We lift a 350 kg robot by two points, one near each end of its beam, from a spreader, so each pull is vertical. Please design the piece that takes the hook. Allow 1.75 kN each, doubled for jerks.

It is welded into a bracket. Datum: the inner face of the bracket's stop plate, at the beam's top, on the bracket's centre line. A 10 mm base plate lies from −6 to 147 mm outward. On it stands the upright 10 mm stop plate, from 0 to 10 mm, with its top 82 mm up. That plate carries a rubber buffer, 20 mm off the centre line and 53 mm up, which the carriage meets in a slow overrun, and it needs bracing from behind. The hook's centre must lie 100 mm out and 70 mm up, with at least 50 mm of opening. Base screws sit 30 mm to either side of the centre line, and their heads need a key from above. Indoors, 600 a year.

One flat plate can do both jobs: hold the hook and brace the stop plate. It stands on edge along the centre line, welded to the base below and to the stop plate up to 80 mm, so it braces that plate close beside the buffer. Being 10 mm thick, it leaves the screws at 30 mm free.

The hook hole is 58 mm, inside a rim of 42 mm radius, so at least 13 mm of metal remains around it. At 3.5 kN, two sides of that width would carry 3,500 / (2 × 13 × 10) = 13 MPa in tension. Bending matters more. Treated as a free ring, the rim sees 0.318 × 3,500 × 35.5 / 282 = 140 MPa, below the 235 MPa yield of S235. The real rim is stiffer, since its lower half merges into the plate.

Laser cutting gives the whole outline and hole in one step, with no bends. The top slopes from the rim down to the stop plate with a 30 mm radius, which avoids a sharp notch. It is powder coated after welding.

CAD program (CadQuery, mm):

```python
"""Lifting eye, drawn lying flat: x runs outward from the stop plate's inner face, y runs up from the beam's top, and the bracket's centre line is at z = 5."""

import math
import cadquery as cq

EYE_T = 10
EYE_AT = (100, 70)
EYE_R = 42
EYE_HOLE = 58
EYE_SHOULDER = 80

x, z = EYE_AT
plate = (
    cq.Workplane("XY")
    .polyline([
        (EYE_T, EYE_T),
        (x + EYE_R, EYE_T),
        (x + EYE_R, z),
        (x - EYE_R / 2, z + EYE_R * math.cos(math.pi / 6)),
        (x - EYE_R - 20, EYE_SHOULDER),
        (EYE_T, EYE_SHOULDER),
    ])
    .close()
    .extrude(EYE_T)
    .edges(cq.selectors.NearestToPointSelector((x - EYE_R - 20, EYE_SHOULDER, EYE_T / 2)))
    .fillet(30)
)
boss = cq.Workplane("XY").center(x, z).circle(EYE_R).extrude(EYE_T)
hole = cq.Workplane("XY").center(x, z).circle(EYE_HOLE / 2).extrude(EYE_T)

result = plate.union(boss).cut(hole)
```
